A gearmotor drives a grinder's work spindle by a toothed belt. This part sits on the gearmotor's shaft.

- Speeds: 110 rpm at the shaft, 150 rpm at the spindle, whose pulley has 44 teeth.
- Belt: T5, 16 mm wide.
- Shaft: 16 mm in diameter with a 5 x 5 x 20 key; it ends 11.5 mm beyond the belt's middle.
- On the gearbox side, screw heads stand 11.2 mm from the belt's middle.
- Two flange rings, 81 bore and 1.5 thick, keep the belt on. They are pressed on, one against each side of the teeth.
- Torque: 5 N m, with peaks of 9 N m in either direction.
- The part must not creep along the shaft, and must come off with a hexagon key.
- The workshop has hobs for module 1.5 gears. Dry, abrasive dust.
- Quantity: 60 a year.

The speeds give the teeth: 44 x 150 / 110 = 60. At 5 mm pitch the tips lie on 94.6.

The blank is turned from continuous-cast iron bar, which machines cleanly and wears well against grit. A module 1.5 hob, held off by 1.5 modules, leaves spaces 1.95 deep at the belt's pitch. One pass leaves them too narrow: 1.65 wide at 1.2 deep, where the tips of the belt's teeth are 1.8 wide. A second pass at the same depth, with the blank turned by 0.64 degrees (0.5 mm on the 90 mm pitch circle), widens them to 2.16 there. That avoids buying a T5 hob for 60 pieces a year. The teeth are hobbed on the reamed bore, so they run true.

They are 17 wide, 1 more than the belt. On each side a shoulder of 81.08 stands out 2.5 mm and takes a flange ring with 0.08 of interference.

The whole is 22 wide, 11 each side of the belt's middle. That leaves only 0.2 mm to the screw heads, so it has to be set with a feeler.

There is no room for a hub beside the teeth, so the M6 set screw lies under the belt. Its thread ends 24 mm from the axis, and a 6.6 hole beyond lets the key in. A 5 mm keyway takes the torque.

The model, in CadQuery:

```python
"""Motor pulley."""

import math
import cadquery as cq

MODULE = 1.5
PRESSURE_ANGLE = 20
ARBOR_D = 16
BELT_PITCH = 5
BELT_W = 16
MOTOR_TEETH = 60
PULLEY_W = BELT_W + 1
MOTOR_HUB_D = 81
PITCH_LINE = 0.425
PULLEY_GAP, PULLEY_THINNING = 1.95, 0.5  # the hob is held off and the teeth are thinned to leave the gaps of T5, form N


def polar(r, degrees):
    return r * math.cos(math.radians(degrees)), r * math.sin(math.radians(degrees))


def gear(teeth, width, depth=2.25 * MODULE, shift=0, backlash=0, phase=0):
    """Involute teeth, as a hob cuts them; shift, in modules, holds the hob off, and the first tooth lies phase pitches from x."""
    pitch, angle = MODULE * teeth / 2, math.radians(PRESSURE_ANGLE)
    base, root = pitch * math.cos(angle), pitch + (shift - 1.25) * MODULE
    tip = root + depth

    def half_tooth(r):
        involute = [math.tan(a) - a for a in (angle, math.acos(min(1, base / r)))]
        return 90 / teeth + math.degrees(involute[0] - involute[1] + (shift * MODULE * math.tan(angle) - backlash / 2) / pitch)

    def flank(k, side):
        return [polar(r, 360 * (k + phase) / teeth + side * half_tooth(r)) for r in (root, (root + tip) / 2, tip)]

    section = cq.Workplane("XY", origin=(0, 0, -width / 2)).moveTo(*flank(0, -1)[0])
    for k in range(teeth):
        rising, falling = flank(k, -1), flank(k, 1)
        if k:
            section = section.lineTo(*rising[0])
        section = (
            section.threePointArc(rising[1], rising[2])
            .lineTo(*falling[2])
            .threePointArc(falling[1], falling[0])
        )
    return section.close().extrude(width)


OUTPUT_SCREW_D = 6
OUTPUT_SCREW_HOLE = 6.6
OUTPUT_SCREW_X = 24
KEY_W = 5
KEYWAY_TOP = 10.3
HUB_L = 22
LEAD = 0.5


def pulley_radius(teeth):
    return BELT_PITCH * teeth / math.tau - PITCH_LINE


def pulley_shift(teeth):
    return round((pulley_radius(teeth) - PULLEY_GAP) / MODULE - teeth / 2 + 1.25, 2)


# The flanges are pressed on its hub, on both sides of the teeth.
hub = cq.Workplane("XY").cylinder(HUB_L, MOTOR_HUB_D / 2 + 0.04).edges("%CIRCLE").chamfer(0.5)

# A fitting bore, with a lead-in at each open end.
pulley = (
    hub.union(gear(MOTOR_TEETH, PULLEY_W, PULLEY_GAP, pulley_shift(MOTOR_TEETH), PULLEY_THINNING, phase=0.5))
    .faces(">Z").workplane().hole(ARBOR_D)
    .faces("<Z or >Z").edges(cq.selectors.RadiusNthSelector(0)).chamfer(LEAD)
)

keyway = cq.Workplane("XY").box(KEY_W, KEYWAY_TOP, 2 * PULLEY_W).translate((0, -KEYWAY_TOP / 2, 0))
thread = cq.Workplane("YZ").circle(OUTPUT_SCREW_D / 2).extrude(MOTOR_HUB_D)
clearance = cq.Workplane("YZ", origin=(OUTPUT_SCREW_X, 0, 0)).circle(OUTPUT_SCREW_HOLE / 2).extrude(MOTOR_HUB_D)

result = pulley.cut(keyway).cut(thread).cut(clearance)
```
